- Clamps the root of a thin steel strip to the back of a feeler blade. The strip is cupped like a tape measure's, and is stiff only while it keeps that shape.
- Datum: midway between two M3 studs in the blade, 18 mm apart along the strip's centreline.
- Strip: 19 mm wide, 0.3 mm thick, inner cup radius 36 mm. Its crown touches the blade and its hollow faces this part. It starts 16 mm inboard of the datum.
- The blade ends 16 mm outboard of the datum.
- The studs stand 6.2 mm above the hollow's bottom and take nuts 2.4 mm high.
- Load: 1 N at the strip's free end, 121 mm from the datum; on overload the strip folds beyond the blade.
- Outdoors, wet. Six a year.

A flat washer plate would press the cup flat at the root, just where the strip needs its stiffness. So this is a saddle whose underside is a cylinder of 36 mm radius and fills the hollow.

The curved face would need a form cutter or a long milling pass for six small pieces a year. Powder-printed PA12 gives it directly, and the load is small: 1 N at the free end makes about 7 N at the studs.

The saddle is 30 × 14 mm, with corners rounded to 2 mm. Its length stays 1 mm inside the blade's end and the strip's root. It is 3 mm thick along the middle and thins to 2.3 at the long edges. With the nut on, 0.8 mm of stud still shows, so the full thread is used. Two 3.4 mm holes clear the studs.

The part in build123d (millimetres):

```python
"""Tip clamp. x runs outward along the strip from the feeler's hinge pin; the datum midway between the studs is at x = 134.
y = 0 is the middle of the blade's thickness (the blade is PADDLE here); the hollow's bottom is at y = 1.05, and the nuts are on the +y side."""

from build123d import *

CLEAR = {2.5: 2.9, 3: 3.4, 4: 4.5, 5: 5.5}  # clearance holes
PADDLE_T = 1.5
PADDLE_END = 150
TIP_T = 0.3
TIP_ROOT = 118
TIP_CUP, TIP_CLAMP, TIP_CLAMP_X = 36, (30, 14, 3), (TIP_ROOT + PADDLE_END) / 2  # the strip's inner radius and its saddle behind the paddle
TIP_STUDS = [TIP_CLAMP_X + x for x in (-9, 9)]
CUT = Mode.SUBTRACT


def rounded(plane, size, radius, at=(0, 0)):
    with BuildSketch(plane) as sketch:
        with Locations(at):
            RectangleRounded(size[0], size[1], radius)
    return sketch.sketch


def rounds(plane, points, d, start, end, mode=Mode.ADD):
    with BuildSketch(plane.offset(start)) as sketch:
        with Locations(*points):
            Circle(d / 2)
    extrude(sketch.sketch, end - start, mode=mode)


def drill(plane, points, d, start, end):
    rounds(plane, points, d, start, end, CUT)


TIP_CENTRE = (PADDLE_T / 2 + TIP_T + TIP_CUP, 0)

face = Plane.XZ.offset(-PADDLE_T / 2 - TIP_T)
with BuildPart() as clamp:
    extrude(rounded(face, TIP_CLAMP, 2, (TIP_CLAMP_X, 0)), -TIP_CLAMP[2])
    rounds(Plane.YZ, [TIP_CENTRE], 2 * TIP_CUP, TIP_ROOT, PADDLE_END, Mode.INTERSECT)
    drill(face, [(x, 0) for x in TIP_STUDS], CLEAR[3], -TIP_CLAMP[2], 0)

result = clamp.part
```
